A cover is needed for the electronics at the back of a robot joint. Heights are along the joint's axis, from the joint's centre.
- It closes a Ø122 housing whose rim lies in a plane at 25°, 35 mm high on the axis and highest at 0°.
- A foam seal, 2 mm thick, lies on the rim and wants about a third of squeeze.
- The housing offers three flat seats with M3 threads, 52 mm off the axis: at 0°, 55.2 mm high, and at 144° and 216°, 11.4 mm high. The M3 × 10 screws have a sealing ring in a groove under the head.
- Inside are a Ø93 circuit board with its top at 57.6 mm, and two loops of wire within 20 mm of the axis: one at 335°, up to 84.5 mm high where it is 9 to 12 mm off the axis, and one at 155°, up to 77.4 mm high where it is 7 to 14 mm off it. Thin leads arch over the board's edge in round bends: at 58° and 90° they are highest, 70.5 mm, at 42.3 mm off the axis, and reach 49.5 mm off it from 63.3 mm down; at 107° and 253° they are highest, 66.9 mm, at 45.4 mm off it, and reach 49 mm off it from 63.3 mm down.
- 48 V electronics: the material must not feed a fire.
- People touch and bump it; splashes, IP54.
- 1,800 a year.

With 1,800 a year and a domed shape full of screw wells, this is an injection moulding. PC-ABS V0 takes knocks and meets the fire demand. The wall is 2.5 mm at the sides, about 2.2 mm toward 180° and 2.9 mm toward 0°.

The seal must not be crushed by whoever tightens the screws. So three screw tubes reach below the cap's edge and stand on the housing's seats. That fixes the gap over the rim at 1.36 mm, measured square to it, and squeezes the 2 mm foam by 32%.

Each tube has a Ø6 well for an M3 head, opening by 0.6° a side for the mould, above a 2.5 mm floor. The screw's hole lies inside the foam seal, so the ring under the head must keep the water out. Above the edge each tube is joined to the wall by a single rib, 1.1 mm thick at its foot and up to 1.5 mm at its top. A solid joint as wide as the tube would put up to 5.9 mm of plastic between well and outside; that is over twice the wall, and would leave sink marks or voids. Higher up the wall leans into the tube. Where they meet, the two together are still about 4.6 mm thick at 0° and 3.8 mm at the low wells, and thin out above. A slight sink or void can remain there; a fine matt grain on the outside makes a sink hard to see. The two low wells come out where the dome is steep, and their outer walls would run out to a feather edge. An oval notch cuts each one off 36 mm above its seat, at a land 0.6 mm thick. The dome leans inward from its edge, which gives draft outside and in.

The part in CadQuery (millimetres):

```python
"""Cap large."""

import math
import cadquery as cq

CLEAR = {2: 2.4, 2.5: 2.9, 3: 3.4, 4: 4.5, 8: 9}
HEAD = {2: 3.8, 2.5: 4.5, 3: 5.5, 4: 7, 8: 13}  # ISO 4762
CAP_LIFT = 1.5
CAP_DRAFT, CAP_FLOOR, CAP_BOSS_WALL, CAP_SINK = 0.6, 2.5, 1.4, 4
CAP_MOUTH = 8  # half the height of the oval that opens a low screw well down to its lip
CAP_RIB = 1  # thickness at the seat of the rib between screw tube and wall; its draft brings it to 1.5 at the top


class Large:
    """J1 to J3. z runs along the joint's axis toward the cap, x along the branch; the two cross at the origin."""

    r = 61
    rim, slope = 35, 25  # the cap's seat: height on the axis, angle
    # cap rows: share of the radius, height over the cap's edge, tilt, shift along x
    dome = ((1, 0, 25, 0), (0.988, 7, 24, 0), (0.96, 16, 21, -0.5), (0.89, 27, 18, -1.5), (0.78, 37, 15, -3), (0.63, 44.5, 13, -5), (0.47, 49, 12, -7), (0.33, 50.5, 11, -8))
    cap_r, cap_screw, cap_angles = 52, (3, 10), (0, 144, 216)
    cap_lip = 36  # over its seat, where the wall of each low screw well ends in a land 0.6 thick
    cap_wall = 2.5


def tan(angle):
    return math.tan(math.radians(angle))


def oval(centre, u, v):
    """An ellipse with the half axes u and v."""
    points = [cq.Vector(centre) + cq.Vector(u) * math.cos(k * math.pi / 12) + cq.Vector(v) * math.sin(k * math.pi / 12) for k in range(24)]
    return cq.Wire.assembleEdges([cq.Edge.makeSpline(points, periodic=True, parameters=list(range(25)))])


def rim_plane(s, lift=0):
    angle = math.radians(s.slope)
    return cq.Plane(
        origin=(0, 0, s.rim + lift),
        xDir=(math.cos(angle), 0, math.sin(angle)),
        normal=(-math.sin(angle), 0, math.cos(angle)),
    )


def cap_seats(s, lift=0):
    """Where the cap's three bosses stand on those of the housing."""
    seats = []
    for a in s.cap_angles:
        x, y = s.cap_r * math.cos(math.radians(a)), s.cap_r * math.sin(math.radians(a))
        seats.append(cq.Location((x, y, s.rim + x * tan(s.slope) - CAP_SINK + lift), (0, 0, 1), a))
    return seats


def cap_bore(s):
    return HEAD[s.cap_screw[0]] / 2 + 0.25


def dome(s, wall=0.0, below=0.0):
    """The cap's outer body, or the body that lies wall inside it and runs on below its rim."""
    rows = []
    for k, (share, high, tilt, shift) in enumerate(s.dome):
        a, b = s.dome[max(k - 1, 0)], s.dome[min(k + 1, len(s.dome) - 1)]
        lean = math.pi / 2 if k == len(s.dome) - 1 else math.atan2((a[0] - b[0]) * s.r, b[1] - a[1])
        rows.append((share * s.r - wall * math.cos(lean), high - wall * math.sin(lean) - (below if k == 0 else 0), tilt, shift))
    ovals = [oval((x, 0, s.rim + CAP_LIFT + h + x * tan(a)), (-r, 0, -r * tan(a)), (0, -r, 0)) for r, h, a, x in rows]
    return cq.Workplane(obj=cq.Solid.makeLoft(ovals))


def cap_bosses(s):
    """Three screw tubes, each joined to the wall above the rim by a thin rib."""
    r, tall = cap_bore(s) + CAP_BOSS_WALL, 90
    rib = (
        cq.Workplane("XY")
        .center(r * 1.5, 0)
        .slot2D(r * 3 + CAP_RIB, CAP_RIB)
        .extrude(tall, taper=-CAP_DRAFT)
        .val()
    )
    tube = cq.Solid.makeCone(r, r + tall * tan(CAP_DRAFT), tall).rotate((0, 0, 0), (0, 0, 1), 180)
    above_rim = cq.Workplane(rim_plane(s, CAP_LIFT + 1)).box(200, 200, 100, centered=(True, True, False))

    ribs = (
        cq.Workplane(obj=cq.Compound.makeCompound([rib.moved(seat) for seat in cap_seats(s)]))
        .intersect(above_rim)
        .intersect(dome(s, s.cap_wall / 2))
    )
    tubes = (
        cq.Workplane(obj=cq.Compound.makeCompound([tube.moved(seat) for seat in cap_seats(s)]))
        .intersect(dome(s, s.cap_wall / 3, 8))
    )
    return ribs.union(tubes)


def cap_holes(s):
    r, small, tall = cap_bore(s), CLEAR[s.cap_screw[0]] / 2, 90
    pin = (
        cq.Workplane("XZ")
        .polyline([(0, 0), (small, 0), (small, CAP_FLOOR), (r, CAP_FLOOR), (r + tall * tan(CAP_DRAFT), CAP_FLOOR + tall), (0, CAP_FLOOR + tall)])
        .close()
        .revolve(360, (0, 0, 0), (0, 1, 0))
        .val()
    )
    return [pin.moved(seat) for seat in cap_seats(s)]


def cap_mouths(s):
    """The two low wells leave the dome where it is steep; an oval notch ends each one's outer wall in a land."""
    notch = cq.Workplane("ZY").ellipse(CAP_MOUTH, cap_bore(s)).extrude(-(s.r - s.cap_r)).val()
    return [notch.moved(seat) for seat in cap_seats(s, s.cap_lip + CAP_MOUTH)[1:]]


s = Large

part = dome(s).cut(dome(s, s.cap_wall, 1)).union(cap_bosses(s))
for tool in cap_holes(s) + cap_mouths(s):
    part = part.cut(tool)

result = part
```
